This piece is the inner wall, and part of the top, of the left side frame of a tracked undercarriage; 300 are needed a year. Measured forward from the sprocket axis and up from the ground, the frame runs from 275 to 1,985 mm and from 95 to 362 mm high, is 200 mm wide, and is closed by an outer half along the top, where the joint must keep off the crown of a 125 mm spring centred in the box at height 285. M16 roller bolts pass at height 140, at 400, 695, 990, 1,285 and 1,580; beams of 150 × 100 × 8 tube join at 458 and 1,475, heights 215 to 315; a 96 mm wide idler moves through the top ahead of 1,660; and shoes sweep the lower front corner, 70 mm long and 40 high. A roller midway between the beams loads this wall with 15 kN, in mud and among stones.

One fold gives wall and top together, so the box needs no weld along its upper inner edge. I cut the blank by laser from 8 mm S355MC, the same thickness as the beam tubes welded to it, and fold it to a 10 mm inside radius. This cold-forming grade takes so tight a fold; ordinary S355 of 8 mm wants 16 mm or more, and may crack.

Between the beams the load bends the wall with 15 kN × 1,017 / 4 = 3.8 kN m. Through a roller hole the 267 mm high wall alone has a section modulus of 82 cm³, so it sees 46 MPa.

The top leg stops 25 mm short of the middle. That puts the seam's root beside the spring's crown, which has only 6.5 mm of air above it. The idler's opening leaves 4 mm beside the wheel and ends in a 25 mm corner radius. Holes of 17.5 mm give the M16 bolts room for welding errors. A bevel of 70 × 40 mm frees the front corner for the shoes.

The model, in OpenSCAD:

```openscad
// Left inner half.

$fn = 96;
eps = 0.1;

ROLLER_X = -400;
ROLLER_STEP = 295;
ROLLERS = 5;
ROLLER_XS = [for (k = [0 : ROLLERS - 1]) ROLLER_X - k * ROLLER_STEP];
SHOE_FACE = 33;
RAIL = 37;
SHOE_T = 6;
GROUSER_H = 14;
SHOE_BACK = SHOE_FACE + SHOE_T;
PIN_Z = SHOE_BACK + GROUSER_H;
RUN_PLAY = 0.1;
FRAME_FRONT = -1985;
FRAME_REAR = -275;
FRAME_HALF = 100;
FRAME_TOP = 362;
FRAME_BOTTOM = 95;
WALL = 8;
BEND_R = 10;
INSIDE = FRAME_HALF - WALL;
CEILING = FRAME_TOP - WALL;
FORK_HALF = 52;
FORK_END = -1660;
FORK_R = 25;
CHIN_L = 70;
CHIN_H = 40;
SEAM_AT = 25;  // the halves meet so far inboard, which keeps the weld's root off the spring's crown
ROLLER_HOLE = 17.5;
ROLLER_R = 50;
ROLLER_Z = PIN_Z + RAIL + ROLLER_R + RUN_PLAY;

// Points of an arc about the bend's centre, from angle a to angle b.
function bend(r, a, b, n = $fn / 4) = [
    for (i = [0 : n])
        let (t = a + (b - a) * i / n)
        [INSIDE - BEND_R + r * cos(t), CEILING - BEND_R + r * sin(t)]
];

// The bent plate's section, (y, z).
module angle_section() {
    polygon(concat(
        [[SEAM_AT, FRAME_TOP]],
        bend(BEND_R + WALL, 90, 0),
        [[FRAME_HALF, FRAME_BOTTOM], [INSIDE, FRAME_BOTTOM]],
        bend(BEND_R, 0, 90),
        [[SEAM_AT, CEILING]]
    ));
}

// The idler's room in the top and the floor; the frame's front is x = 0.
module fork_slot() {
    offset(r = FORK_R) offset(delta = -FORK_R)
        square([2 * (FORK_END - FRAME_FRONT), 2 * FORK_HALF], center = true);
}

// The shoes pass here when the idler is right back.
module chin() {
    polygon([
        [FRAME_FRONT - eps, FRAME_BOTTOM - eps],
        [FRAME_FRONT + CHIN_L + eps * CHIN_L / CHIN_H, FRAME_BOTTOM - eps],
        [FRAME_FRONT - eps, FRAME_BOTTOM + CHIN_H + eps * CHIN_H / CHIN_L]
    ]);
}

difference() {
    translate([FRAME_FRONT, 0, 0])
        rotate([90, 0, 90])
            linear_extrude(height = FRAME_REAR - FRAME_FRONT)
                angle_section();

    translate([FRAME_FRONT, 0, CEILING - eps])
        linear_extrude(height = WALL + 2 * eps)
            fork_slot();

    rotate([90, 0, 0])
        linear_extrude(height = 2 * (FRAME_HALF + eps), center = true) {
            chin();
            for (x = ROLLER_XS)
                translate([x, ROLLER_Z])
                    circle(d = ROLLER_HOLE);
        }
}
```
